- Frame of a screw drive that pushes and pulls two cables; it lies on a thigh, 64 mm from the next.
- Datum: motor face x 0, screw axis y 0, underside z 0 (mm).
- Screw: z 19.5. Bearing 16 × 5 from x 159; cap above z 19.5, M3 at x 160.5, y ±12.5.
- Motor bracket: 30 wide, feet on z 12, M3 at x 8.5, y ±20.
- Carriage: 24 wide, travel 52 or 62; runners to y ±14.3, z 6 to 9.9, tops sloping 45°.
- Concertina from carriage to bearing block, which keeps pushed cables from buckling: six limiters 24 × 4 × 8.4, z 7, 6 pitch when shut, plus a 2.2 hook at each end; 2 mm guide pins to y ±14.1 in the runners' grooves.
- Oil trough: 9.8 × 2.4, z 11.9, to x 157.5.
- Cable anchors: 6.4 diameter, y ±3.8, z 7, from x 171.5, sliding back 17. Key 3 thick at x 174.2, barbs under z 7.1.
- Switch holders: z 6.2, y −25, 5 pitch, x 19.5 to 124.5.
- Cover screws: z 27.2, at (20, 19.8), (122, 19.8), (132.5, −21).
- Straps: 25 wide, x −16.5 and 150.
- Thrust 82 N; 40 yearly.

Everything that must line up with the screw sits in or on one piece, so I print the base whole in PLA, on its floor. The layers then run along the carriage's travel.

Two walls, 4 mm thick and 12 mm high, hold grooves 2.3 mm deep. Their roofs slope at 45°, to match the runners and to print without support. The grooves are open toward the motor, where the carriage slides in.

The bearing lies in a half seat in a block 12 mm long. With the cap on, its shoulders of 14 mm bore bear on about 47 mm² of the outer ring, so 82 N gives 1.7 MPa. Ahead of it a nose takes the anchors in 6.7 mm bores, with a slot for the key and a window for each barb.

The M3 nuts slide into pockets from the sides, so no thread is cut in plastic there. A ledge carries 22 holes for the switch holders, which suits either stroke. Hexagonal cells lighten the 2 mm floor, and four slots take the straps.

The part in FreeCAD (millimetres):

```python
"""Actuator base."""

import math
import FreeCAD as App
import Part
from FreeCAD import Vector

FIT = 0.3
SNUG = 0.15
STROKES = {"A": 50, "B": 60, "C": 40}  # from switch to switch
OVERRUN = 1  # from where a switch trips to the stop behind it
TRAVEL = {name: stroke + 2 * OVERRUN for name, stroke in STROKES.items()}
SCREW_Z = 19.5
WIRE_Y, WIRE_Z = 3.8, 7
BEARING_D = 16
BEARING_W = 5
SHOULDER_D = 14
CARRIAGE_X = 30
CARRIAGE_L = 24
FLAG_X = 38
LIMITERS = 6
LIMITER_T = 4
LIMITER_W = 24
LIMITER_SHUT = 6
FINGER_T = 2.2
TROUGH_W = 9.8
TROUGH_H = 2.4
TROUGH_Z = 11.9
TROUGH_SEAT = 3
GROOVE_FLOOR, GROOVE_EAVES = 5.8, 7.5  # its roof rises at 45 degrees from the eaves
FLOOR, RIM_H, BASE_REAR, BASE_HALF, WALL_T, WALL_H, GROOVE_DEPTH = 2, 4.1, -33, 25.5, 4, 12, 2.3
BASE_LAYER = 0.3
CELL, CELL_PITCH, CELL_ROOF = 10.4, 13, 0.9  # honeycomb; under the concertina it is closed on top
PILLOW_L = 12
PILLOW_HALF = 17.5
SHOULDER_L = 2.5
CAP_SCREW_Y = 12.5
CAP_NUT_TOP = 15.5
ANCHOR_D = 6.4
ANCHOR_COLLAR = 2.5
ANCHOR_SLACK = 17
KEY_T = 3
KEY_Z = 3.5
CATCH_Y = 12
CATCH_Z = 7.1
NOSE_L, NOSE_HALF, NOSE_H = 16, 15, 12.8
BRACKET_T = 5
BRACKET_HALF = 15
PAD_L = 14
PAD_NUT_TOP = 9.5
FOOT_SCREW = (8.5, 20)
LEDGE, LEDGE_H, PEG_Y, PEG_HOLE, PEG_PITCH, PEG_HOLES = (15, 136, -33.7), 6.2, -25, 2.2, 5, 22  # each hole takes a holder's pin or its screw
PEG_INSET = 3.5
HOLDER_SCREW = PEG_INSET + 3 * PEG_PITCH
COVER_Z = 27.2
COVER_SCREWS = [(20, 19.8), (122, 19.8), (132.5, -21)]
LEG_STRAP_W = 25
LEG_STRAP_X = (-16.5, 150)
LEG_SLOT_Y = 20.5
LEG_SLOT_W = 4
CHANNEL = LIMITER_W / 2 + FIT
WALL_X = BRACKET_T + SNUG
LIMITER_OPEN = LIMITER_SHUT + max(TRAVEL.values()) / (LIMITERS - 1)
LIMITER_X = [CARRIAGE_X + CARRIAGE_L + SNUG / 2 + k * LIMITER_OPEN + FINGER_T * ((k > 0) + (k == LIMITERS - 1)) for k in range(LIMITERS)]
PILLOW_X = LIMITER_X[-1] + LIMITER_T + SNUG / 2
BEARING_X = PILLOW_X + PILLOW_L - SHOULDER_L - BEARING_W
NOSE_END = PILLOW_X + PILLOW_L + NOSE_L
ANCHOR_X = PILLOW_X + ANCHOR_SLACK
KEY_X = ANCHOR_X + ANCHOR_COLLAR + SNUG
POST_D = 6.4
GUSSET_T = 2.4
NUTS = {3: (5.5, 2.4), 6: (10, 5.2)}  # ISO 4032: across flats, height
CLEARANCE, PILOT = {3: 3.4, 6: 6.8}, 2.3  # the pilot hole of a 2.9 tapping screw


def cos(degrees):
    return math.cos(math.radians(degrees))


def span(x, y, z):
    """A box between two values on each axis."""
    return Part.makeBox(abs(x[1] - x[0]), abs(y[1] - y[0]), abs(z[1] - z[0]), Vector(min(x), min(y), min(z)))


def rounded_span(x, y, z, radius):
    """A box with rounded upright edges."""
    box = span(x, y, z)
    return box.makeFillet(radius, [e for e in box.Edges if e.BoundBox.ZLength > abs(z[1] - z[0]) / 2])


def prism(points, direction):
    """A polygon through points, extruded along direction."""
    return Part.Face(Part.makePolygon(points + points[:1])).extrude(direction)


def rod(start, axis, d, length):
    """A cylinder from start along axis."""
    return Part.makeCylinder(d / 2, length, Vector(*start), Vector(*axis))


def bore(start, axis, d, length, lead_in=0):
    """A hole from start along axis, with a chamfered mouth."""
    if not lead_in:
        return rod(start, axis, d, length)
    mouth = Part.makeCone(d / 2 + lead_in, d / 2, lead_in, Vector(*start), Vector(*axis))
    return mouth.fuse(rod(Vector(*start) + Vector(*axis) * lead_in, axis, d, length - lead_in))


def nut_pocket(d, centre, axis, opening, length):
    """A pocket for a nut about axis, which slides in from the side of opening."""
    flats, height = NUTS[d]
    half, depth = (flats + FIT) / 2, height + SNUG
    corner = half / cos(30)
    w = Vector(*axis).normalize()
    u = Vector(*opening).normalize()
    v = w.cross(u)
    start = Vector(*centre) - w * (depth / 2)
    outline = [(-corner, 0), (-corner / 2, -half), (length, -half), (length, half), (-corner / 2, half)]
    return prism([start + u * a + v * b for a, b in outline], w * depth)


def entry_y(count):
    return (WIRE_Y, -WIRE_Y)[:count]


def peg_holes():
    first = FLAG_X - HOLDER_SCREW
    return [(first + k * PEG_PITCH, PEG_Y) for k in range(PEG_HOLES)]


def honeycomb():
    """Two rows of cells in the floor, under the motor and the channel."""
    first = BASE_REAR + CELL
    return [(first + k * CELL_PITCH / 2, (-1) ** k * CELL_PITCH * cos(30) / 2) for k in range(int((PILLOW_X - first - 2) / CELL_PITCH * 2))]


def bearing_seat():
    return [
        rod((BEARING_X - SNUG / 2, 0, SCREW_Z), (1, 0, 0), BEARING_D, BEARING_W + SNUG),
        bore((PILLOW_X - 1, 0, SCREW_Z), (1, 0, 0), SHOULDER_D, PILLOW_L + 2),
    ]


def buried_nut(x, y, top):
    """The pocket of an M3 nut. Its roof closes round the screw in two bridged layers."""
    flats, hole = (NUTS[3][0] + FIT) / 2, CLEARANCE[3] / 2
    return [
        nut_pocket(3, (x, y, top - (NUTS[3][1] + SNUG) / 2), (0, 0, 1), (0, y, 0), 8),  # open at the side
        span((x - flats, x + flats), (y - hole, y + hole), (top, top + BASE_LAYER)),
        span((x - hole, x + hole), (y - hole, y + hole), (top, top + 2 * BASE_LAYER)),
    ]


def trough_seat(x):
    return span(x, (-(TROUGH_W + SNUG) / 2, (TROUGH_W + SNUG) / 2), (TROUGH_Z, TROUGH_Z + TROUGH_H + SNUG))


def groove_section(mouth):
    """The corners of a groove, outward from y = mouth."""
    bottom = CHANNEL + GROOVE_DEPTH
    return [(y, GROOVE_EAVES + bottom - y) for y in (mouth, bottom)] + [(y, GROOVE_FLOOR) for y in (bottom, mouth)]


entries = 2

outside, pillow_end = CHANNEL + WALL_T, PILLOW_X + PILLOW_L
base = rounded_span((BASE_REAR, pillow_end), (-BASE_HALF, BASE_HALF), (0, RIM_H), 4)
base = base.cut(span((BASE_REAR, pillow_end), (-LEG_SLOT_Y - LEG_SLOT_W / 2, LEG_SLOT_Y + LEG_SLOT_W / 2), (FLOOR, RIM_H)))
solids, cuts = [], []

# side walls; the greased grooves for runners and guide pins are open toward the motor, and their layers run along the travel
section = [(CHANNEL, 0), (outside, 0), (outside, WALL_H), (CHANNEL, WALL_H)] + groove_section(CHANNEL)
wall = prism([Vector(WALL_X, y, z) for y, z in section], Vector(PILLOW_X - WALL_X, 0, 0))
solids += [wall, wall.mirror(Vector(0, 0, 0), Vector(0, 1, 0))]

# ledge with the row of holes for the switch holders
solids.append(rounded_span(LEDGE[:2], (LEDGE[2], -outside + 1), (0, LEDGE_H), 3))

# posts for the cover, two of them on a sill
solids.append(span((PAD_L, COVER_SCREWS[1][0]), (outside, BASE_HALF), (0, RIM_H)))
for x, y in COVER_SCREWS:
    solids.append(rod((x, y, 0), (0, 0, 1), POST_D, COVER_Z))
    solids.append(span((x - GUSSET_T, x + GUSSET_T), (math.copysign(outside, y), y), (0, WALL_H)))
    cuts.append(bore((x, y, COVER_Z), (0, 0, -1), PILOT, 10, FIT))

# pillow block for the bearing, and the nose that takes the housings
solids.append(span((PILLOW_X, pillow_end), (-PILLOW_HALF, PILLOW_HALF), (0, SCREW_Z)))
solids.append(span((pillow_end, NOSE_END), (-NOSE_HALF, NOSE_HALF), (0, NOSE_H)))
cuts += bearing_seat()
cuts.append(trough_seat((PILLOW_X, PILLOW_X + TROUGH_SEAT)))
for side in (-1, 1):
    solids.append(span((0, PAD_L), (side * (BRACKET_HALF + SNUG), side * BASE_HALF), (0, WALL_H)))
    cuts.append(bore((FOOT_SCREW[0], side * FOOT_SCREW[1], WALL_H), (0, 0, -1), CLEARANCE[3], 8))
    cuts += buried_nut(FOOT_SCREW[0], side * FOOT_SCREW[1], PAD_NUT_TOP)
    cuts.append(bore((PILLOW_X + PILLOW_L / 2, side * CAP_SCREW_Y, SCREW_Z), (0, 0, -1), CLEARANCE[3], 11))
    cuts += buried_nut(PILLOW_X + PILLOW_L / 2, side * CAP_SCREW_Y, CAP_NUT_TOP)
for y in entry_y(entries):
    cuts.append(bore((NOSE_END, y, WIRE_Z), (-1, 0, 0), ANCHOR_D + FIT, NOSE_END - PILLOW_X, FIT))
if entries > 1:  # a low ridge parts the two anchors, under one bridged roof
    cuts.append(span((PILLOW_X, NOSE_END), (-WIRE_Y - ANCHOR_D / 3, WIRE_Y + ANCHOR_D / 3), (WIRE_Z - ANCHOR_D / 3, WIRE_Z + (ANCHOR_D + FIT) / 2)))

# the key's slot, with a window for each barb
slot = (KEY_X - SNUG, KEY_X + KEY_T + SNUG)
cuts.append(span(slot, (-CATCH_Y - SNUG, CATCH_Y + SNUG), (KEY_Z, NOSE_H)))
cuts.append(span(slot, (-NOSE_HALF, NOSE_HALF), (KEY_Z, CATCH_Z)))

for x, y in peg_holes():
    cuts.append(bore((x, y, LEDGE_H), (0, 0, -1), PEG_HOLE, LEDGE_H, FIT))

for x, y in honeycomb():
    closed = x > CARRIAGE_X + CARRIAGE_L - CELL / 2
    radius = CELL / 2 / cos(30)
    corners = [Vector(x + radius * cos(a), y + radius * math.sin(math.radians(a)), 0) for a in range(30, 390, 60)]
    cuts.append(prism(corners, Vector(0, 0, FLOOR - CELL_ROOF * closed)))

for x in LEG_STRAP_X:
    for side in (-1, 1):
        half_l, y = (LEG_STRAP_W + 1.5) / 2, side * LEG_SLOT_Y
        cuts.append(rounded_span((x - half_l, x + half_l), (y - LEG_SLOT_W / 2, y + LEG_SLOT_W / 2), (0, FLOOR), 0.7))

base = base.multiFuse(solids).removeSplitter()
for tool in cuts:
    base = base.cut(tool)

result = base.removeSplitter()
Part.show(result)
```
